The moving head of a wafer robot is closed by two side hoods; its front still needs a cover. Heights count from the hoods' lower edge, x from the centre line.
- Hood flanges: from x ±25.5 to ±34.5, flat but for a 2 mm rounding at the outer edge, 98 mm high, with M3 nuts at x ±29.5, heights 13.5 and 83.5.
- Lower half: two air caps with speed controllers between x ±22.5, up to height 41.5. They must stay reachable with the cover on.
- Their tubes stay connected when the cover comes off. So do two 2.4 mm leads from switches in the stop screws, which come out just left of the air caps, at heights 17 and 33.
- Upper half: stop screws and shock absorbers, to be covered but reached for setting.
- No load beyond handling; clean room.
- Quantity: 300 a year.

A flat panel meets all of this, so it is laser-cut from 1.5 mm aluminium 5052-H32 and black anodised. It needs no bend.

The outline is 69 x 98 mm, flush with the hoods. The opening is 51 mm wide and 42 mm high, which leaves 3 mm beside the air caps and 0.5 mm above them. It is open at the bottom: a closed frame would have to be threaded over the connected tubes.

The upper 56 mm hides the stops, and four M3 screws come out to free the panel when they need setting. Two sit in round 3.4 mm holes on the right, which fix its position. The other two sit on the left, in slots 4 mm high that run in from the edge and allow for some error in the distance between the hoods. Without these two, that side would lie loose on its hood, and as the head moves it could chatter there and shed particles in the clean room. The slots end at x -27.5, as an M3 screw in the left nuts reaches x -28; this leaves 0.5 mm.

CAD program (build123d, mm):

```python
"""Front cover."""

import math
from collections import namedtuple
from build123d import *

HALF = 33.5
HOOD_T, HOOD_Z, HOOD_TOP = 1, 95, 193
FRONT_T, FRONT_X, FRONT_SCREW_Z, FRONT_WINDOW = 1.5, 29.5, (108.5, 178.5), (25.5, 137)
WAYS = {"+X": (1, 0, 0), "-X": (-1, 0, 0), "+Y": (0, 1, 0), "-Y": (0, -1, 0), "+Z": (0, 0, 1), "-Z": (0, 0, -1)}
POINT = 0.3                                         # a 118 degree drill point, in diameters
Holes = namedtuple("Holes", "kind name points way d depth through head sink pitch slope", defaults=(False, None, None, None, 45))


def drilled(*sizes, **more):
    return Holes("drill", *sizes, **more)


def pilot(h):
    """Diameter and depth of the drill that goes before a tap or a reamer."""
    if h.kind == "tap":
        return round(round((h.d - h.pitch) * 20) / 20, 2), h.depth + 3 * h.pitch
    return (round((h.d - (0.15 if h.d < 5 else 0.2)) * 20) / 20, h.depth + 1) if h.kind == "ream" else (h.d, h.depth)


def lead_in(h):
    """Diameter of the chamfer at a hole's mouth."""
    return h.sink or {"ream": h.d + 0.6, "bore": h.d + 0.8}.get(h.kind)


def mouths(h, below=0):
    """Places at the holes, with z pointing out of them."""
    way = Vector(WAYS[h.way])
    return [Plane(Vector(p) + way * below, z_dir=-way).location for p in h.points]


def cut_holes(table):
    for h in table:
        r, top = h.d / 2, h.head[1] if h.head else 0
        side = [(0, 0), (h.head[0] / 2, 0), (h.head[0] / 2, top)] if h.head else [(0, 0)]
        side += [(lead_in(h) / 2, top), (r, top + (lead_in(h) / 2 - r) / math.tan(math.radians(h.slope)))] if lead_in(h) else [(r, top)]
        side.append((r, h.depth))
        core, deep = pilot(h)
        if h.through or h.kind in ("bore", "recess"):
            side.append((0, h.depth))
        else:
            side += [(core / 2, h.depth), (core / 2, deep)] * (deep > h.depth) + [(0, deep + POINT * core)]
        with Locations(*mouths(h)):
            add(Solid.revolve(Face(Wire.make_polygon([(a, 0, -b) for a, b in side])), 360, Axis.Z), mode=Mode.SUBTRACT)


HOOD_H = HOOD_TOP - HOOD_Z
HOOD_OUT = HALF + HOOD_T
FRONT_SCREWS = drilled("screws", [(FRONT_X, -FRONT_T, z - HOOD_Z) for z in FRONT_SCREW_Z], "+Y", 3.4, FRONT_T, through=True)

with BuildPart() as p:
    with BuildSketch(Plane.XZ) as s:
        Rectangle(2 * HOOD_OUT, HOOD_H, align=(Align.CENTER, Align.MIN))
        fillet(s.vertices(), 1.5)
        RectangleRounded(2 * FRONT_WINDOW[0], 2 * (FRONT_WINDOW[1] - HOOD_Z), 1.5, mode=Mode.SUBTRACT)
        with Locations(*[(-HOOD_OUT, z - HOOD_Z) for z in FRONT_SCREW_Z]):
            SlotCenterToCenter(2 * (HOOD_OUT - FRONT_X), 4, mode=Mode.SUBTRACT)     # their round ends are centred on the left nuts
    extrude(amount=FRONT_T)
    cut_holes([FRONT_SCREWS])

result = p.part
```
